In the foot of a robot arm, six leads rise through the centre of a greased gearbox. A fixed tube has to keep grease and leads apart. Heights are from the underside of the fixed hub that holds it.

- Hub: 45 H7 bore up to height 22; three M5 threads on a 62 mm circle in the underside, round an O-ring in a step of 53.2 mm.
- Gearbox parts with a 48 mm bore turn round the tube up to height 99.
- A 45 × 62 × 8 lip seal sits in the turning part at heights 132 to 140, and is pushed over the tube's end or the tube through it.
- Leads of 11, 9, 8, 8, 6 and 6 mm pass inside and twist by ±170°.
- Turning speed at the seal: 25 rpm.
- 0 to 45 °C.
- 400 a year.

The seal and the hub both want 45 mm outside, and the turning gearbox leaves 48. I make the tube 44.96 mm, which slides into the hub and clears the gearbox by 1.5 mm all round. A 38 mm bore leaves a 3.5 mm wall; the leads fill only about 28 % of it, so they can twist freely.

A lip seal wears a soft shaft, so the tube is C45, turned from bar, hardened at the seal's track and ground. Nickel plating keeps rust off.

It stands 147 mm above the hub's underside. The full diameter ends at 142, just past the seal, and the last 5 mm taper to 41.5 so that the lip isn't cut in assembly. The bore's edges are chamfered for the leads.

At the foot, a flange of 75 × 6 mm covers the O-ring and takes three M5 screws.

CAD program (build123d, mm):

```python
"""Axis 1 cable tube."""

import math
from collections import namedtuple
from build123d import *

LEAD_IN = 0.5
SLIP = 0.04  # play of a pilot on its diameter, taken off the shaft
SEAL_TAPER = 5  # length of the lead-in on which a tube enters its lip seal
CLEARANCE = {3: 3.4, 4: 4.5, 5: 5.5, 6: 6.6, 8: 9, 10: 11, 12: 13.5, 16: 18}
COUNTERBORE = {3: 6.5, 4: 8, 5: 10, 6: 11, 8: 14.5}
DRILL_POINT = 140
X, Y, Z = Vector(1, 0, 0), Vector(0, 1, 0), Vector(0, 0, 1)


def polar(r, angle):
    return r * math.cos(math.radians(angle)), r * math.sin(math.radians(angle))


def polygon(plane, points):
    return plane * Face(Wire.make_polygon(points))


def half_section(outer, inner=None):
    """The face to revolve about z, from profiles of (diameter, z) that both run upward."""
    inner = inner or [(0, outer[0][1]), (0, outer[-1][1])]
    return polygon(Plane.XZ, [(d / 2, z) for d, z in [*outer, *inner[::-1]]])


def stepped(z, *steps, bore=False, edge=LEAD_IN):
    """A profile from z upward through steps of (diameter, end), with its outside corners chamfered."""
    points, way = [], 1 if bore else -1
    for k, (d, end) in enumerate(steps):
        open_below = k == 0 or way * (steps[k - 1][0] - d) > 2 * edge
        open_above = k == len(steps) - 1 or way * (steps[k + 1][0] - d) > 2 * edge
        points += [(d + 2 * way * edge, z), (d, z + edge)] if open_below else [(d, z)]
        points += [(d, end - edge), (d + 2 * way * edge, end)] if open_above else [(d, end)]
        z = end
    return points


def tapered(profile, tip, length):
    """The same profile, with a long lead-in down to the diameter tip in place of its last chamfer."""
    (d, _), (_, end) = profile[-2:]
    return [*profile[:-2], (d, end - length), (tip, end)]


def spot(point, out):
    """A place on a face, with z pointing out of it."""
    out = Vector(out).normalized()
    return Location(Plane(point, x_dir=Y.cross(out) if abs(out.Y) < 0.99 else X - out * out.X, z_dir=out))


def ring(centre, out, circle, count, start=0):
    """A bolt circle about the line through centre along x, y or z."""
    u, v = (Y, Z) if abs(out.X) else (X, Z) if abs(out.Y) else (X, Y)
    return [spot(Vector(centre) + u * a + v * b, out) for a, b in (polar(circle / 2, start + 360 * k / count) for k in range(count))]


Holes = namedtuple("Holes", "name spots kind d depth thread pitch recess point", defaults=(0, 0, None, DRILL_POINT))


def clear(name, spots, screw, length, sunk=0):
    return Holes(name, spots, "drill", CLEARANCE[screw], length, recess=(COUNTERBORE[screw], sunk) if sunk else None)


def hole_shape(hole):
    if hole.kind == "tap" and hole.thread < hole.depth:
        core = round(hole.d - hole.pitch + 0.001, 1)
        point = core / 2 / math.tan(math.radians(hole.point / 2))
        profile = [(0, -hole.depth - point), (core, -hole.depth), (core, -hole.thread), (hole.d, -hole.thread), (hole.d, 1), (0, 1)]
    elif hole.kind == "ream":
        profile = [(0, -hole.depth), (hole.d, -hole.depth), (hole.d, 1), (0, 1)]
    elif hole.kind == "blind":
        point = hole.d / 2 / math.tan(math.radians(hole.point / 2))
        profile = [(0, -hole.depth - point), (hole.d, -hole.depth), (hole.d, 1), (0, 1)]
    elif hole.recess:
        wide, sunk = hole.recess
        profile = [(0, -hole.depth - 1), (hole.d, -hole.depth - 1), (hole.d, -sunk), (wide, -sunk), (wide, 1), (0, 1)]
    else:
        profile = [(0, -hole.depth - 1), (hole.d, -hole.depth - 1), (hole.d, 1), (0, 1)]
    return Solid.revolve(polygon(Plane.XZ, [(d / 2, z) for d, z in profile]), 360, Axis.Z)


def hole_pattern(holes):
    """All holes of a piece, to subtract from it."""
    return [s * shape for hole in holes for shape in [hole_shape(hole)] for s in hole.spots]


HUB_UNDER = 48
TUBE_1_D, TUBE_1_BORE, TUBE_1_FLANGE, TUBE_1_THICK, TUBE_1_TOP, TUBE_1_TIP = 45, 38, 75, 6, 195, 41.5
TUBE_1_SCREWS = ring((0, 0, HUB_UNDER), -Z, 62, 3)
TUBE_1_LENGTH = TUBE_1_TOP - HUB_UNDER
TUBE_1_OUTER = tapered(stepped(-TUBE_1_THICK, (TUBE_1_FLANGE, 0), (TUBE_1_D - SLIP, TUBE_1_LENGTH), edge=1), TUBE_1_TIP, SEAL_TAPER)
TUBE_1_INNER = tapered(stepped(-TUBE_1_THICK, (TUBE_1_BORE, TUBE_1_LENGTH), bore=True, edge=1.5), TUBE_1_BORE + 1.4, 1.5)
TUBE_1_HOLES = [clear("screws", [Pos(0, 0, -HUB_UNDER - TUBE_1_THICK) * s for s in TUBE_1_SCREWS], 5, TUBE_1_THICK)]

with BuildPart() as tube:
    revolve(half_section(TUBE_1_OUTER, TUBE_1_INNER), Axis.Z)
    add(hole_pattern(TUBE_1_HOLES), mode=Mode.SUBTRACT)

result = tube.part
```
